Two parallel runway beams stand on legs, and at one end a tie has to keep them at their distance. You're designing the bar itself.

It spans 5730 mm between the inner faces of two end plates. Each plate is 80 mm wide and 150 high, with M10 cap screws 55 mm above and below the bar's axis. Those heads are 16 mm across and must stay reachable with a key. Each plate also has an 11 mm hole on the axis.

A carriage starting and braking across the runways can put 6 kN into the bar, push or pull. Nothing else hangs on it. Indoors; 20 a year.

Push decides the section, since a bar this long buckles well before it yields. A 50 × 50 × 3 tube has I = 1.95 × 10⁵ mm⁴, so it buckles at π² × 210,000 × 1.95 × 10⁵ / 5730² = 12 kN, about twice the load. A 30 × 30 × 3 tube would go at little more than 2 kN.

Its own weight, some 24 kg, makes it sag about 14 mm and stresses it to 22 MPa. That is visible from close by but harmless.

Being 50 mm high, it leaves 22 mm between its wall and the screw heads. S355 tube sawn square to length is the whole part. Welded at both ends, it needs no holes, as the end plates vent it.

The model, in build123d:

```python
"""Cross tie."""

from collections import namedtuple
from build123d import *

Tube = namedtuple("Tube", "w h wall r")
SPAN = 6000
RUNWAY = Tube(250, 250, 10, 15)
TIE = Tube(50, 50, 3, 6)
TIE_PLATE = (80, 150, 10)


def tube(section, length, plane=Plane.YZ):
    """A hollow section, centred on the plane."""
    with BuildSketch(plane) as outline:
        RectangleRounded(section.w, section.h, section.r)
        RectangleRounded(section.w - 2 * section.wall, section.h - 2 * section.wall, section.r - section.wall, mode=Mode.SUBTRACT)
    extrude(outline.sketch, length / 2, both=True)


TIE_L = SPAN - RUNWAY.w - 2 * TIE_PLATE[2]

with BuildPart() as piece:
    tube(TIE, TIE_L)

result = piece.part
```
